We need the front wall of a small hollow tower that carries a swivelling robot hand. Datum: middle of the wall's bottom edge, which stands on the foot plate; x sideways, z up, in mm.

- Foot plate, 5 thick: slots 18.3 by 4.3 at x ±18, and holes at x ±37 for M3 x 12 screws from below.
- Top plate, 4 thick, mid-plane at z 116: a central tab 21 wide reaches through this wall, and M3 nuts sit in the plate's edge at x ±16.
- Side walls, 4 thick: each has a tab 22 high, centred at x ±34.2, z 57, its top leaning inward by 8.2°.

The hand turns above z 130. The tower carries about 7 N and a swivel torque of 1.5 N m. The motor inside needs air. Dry classrooms; 500 a year.

Everything this wall meets is a tab, a slot or a screw in one plane, so a flat laser-cut panel does the whole job without a bend. I use 4 mm acrylic, which enters the foot's 4.3 mm slots with 0.3 mm to spare.

The outline tapers from 96 mm at the base to 63 mm at the shoulder. Its edges lean almost like the side walls, which leaves an even land of about 3 mm outside their slots. Two tabs reach 4.7 mm into the 5 mm foot, so they never stand proud below; their corners are cut off as a lead-in.

Acrylic holds a thread badly. At x ±37 I cut T-slots for M3 nuts, with 4 mm of sheet under each nut. The screw reaches 7 mm into the wall, past the nut's far face, and the slot is 9 mm deep.

Three slots, 37 by 4 mm, let air to the motor. They stay 13 mm clear of the side walls' slots. One seam is scored 0.3 mm deep down the face.

CAD program (CadQuery, mm):

```python
"""Front wall, drawn lying flat: the brief's z is y here, and z runs through the sheet to its outer face."""

import cadquery as cq

M3 = 3
M3_CLEAR = 3.4
NUT = {M3: (5.5, 2.4)}  # ISO 4032: across flats, high
FOOT_T, PANEL_T = 5, 4
WALL_H, WALL_BASE, WALL_SHOULDER, SHOULDER_H, WALL_CROWN = 121, 96, 63, 111.5, 47
VENT_L, VENT_W, VENT_PITCH, VENT_H, VENTS = 37, 4, 16.5, 57, 3
SIDE_LEAN = 8.2
SIDE_X = 34.2
SIDE_TAB = 22
TOP_H = 114
TOP_TAB = 21
TOP_SCREW_X = 16
BASE_SCREW_X, BASE_TAB, BASE_TAB_X = 37, 18, 18
TAB_PLAY, TAB_LEAD = 0.3, 0.8  # the tabs' corners are cut off as a lead-in
TRAP_LAND, TRAP_DEPTH, TRAP_PLAY = 4, 9, 0.3  # T-slot for a trapped nut
SEAM_W, SEAM_DEPTH, SEAM_X = 0.75, 0.3, 13  # the dark seams in the panels' faces, scored by the laser


def mirrored(half):
    """The corners of a whole outline from those of its right half, bottom to top."""
    return half + [(-x, y) for x, y in reversed(half)]


def tabs(width, length):
    """A strip along y whose two ends are tabs."""
    return (
        cq.Workplane("XY")
        .box(width, length, PANEL_T, centered=(True, True, False))
        .edges("|Z")
        .chamfer(TAB_LEAD)
    )


def nut_trap():
    """A T-slot for an M3 screw and its nut, from an edge at the origin toward +y."""
    flats, height = NUT[M3]
    nut = (
        cq.Workplane("XY", origin=(0, TRAP_LAND, 0))
        .box(flats + TRAP_PLAY, height + TRAP_PLAY, PANEL_T, centered=(True, False, False))
    )
    return cq.Workplane("XY").box(M3_CLEAR, TRAP_DEPTH, PANEL_T, centered=(True, False, False)).union(nut)


slot_w = PANEL_T + TAB_PLAY

wall = (
    cq.Workplane("XY")
    .polyline(mirrored([(WALL_BASE / 2, 0), (WALL_SHOULDER / 2, SHOULDER_H), (WALL_CROWN / 2, WALL_H)]))
    .close()
    .extrude(PANEL_T)
    .edges("|Z and (not <Y)")
    .fillet(3)
)

for side in (-1, 1):
    side_slot = (
        cq.Workplane("XY")
        .box(slot_w, SIDE_TAB + TAB_PLAY, PANEL_T, centered=(True, True, False))
        .rotate((0, 0, 0), (0, 0, 1), side * SIDE_LEAN)
        .translate((side * SIDE_X, VENT_H, 0))
    )
    wall = (
        wall.union(tabs(BASE_TAB, 2 * (FOOT_T - TAB_PLAY)).translate((side * BASE_TAB_X, 0, 0)))
        .cut(nut_trap().translate((side * BASE_SCREW_X, 0, 0)))
        .cut(side_slot)
    )

top_y = TOP_H + PANEL_T / 2
wall = (
    wall.pushPoints([(0, top_y)])
    .rect(TOP_TAB + TAB_PLAY, slot_w)
    .cutBlind(PANEL_T)
    .pushPoints([(-TOP_SCREW_X, top_y), (TOP_SCREW_X, top_y)])
    .circle(M3_CLEAR / 2)
    .cutBlind(PANEL_T)
)

vents = (
    cq.Workplane("XY", origin=(0, VENT_H, 0))
    .rarray(1, VENT_PITCH, 1, VENTS)
    .box(VENT_L, VENT_W, PANEL_T, centered=(True, True, False))
    .edges("|Z")
    .fillet(1.2)
)

# The V that is scored in the panel's face
seam = (
    cq.Workplane("XZ", origin=(SEAM_X, 0, PANEL_T))
    .polyline([(-SEAM_W / 2, 0), (0, -SEAM_DEPTH), (SEAM_W / 2, 0)])
    .close()
    .extrude(-WALL_H)
)

result = wall.cut(vents).cut(seam)
```
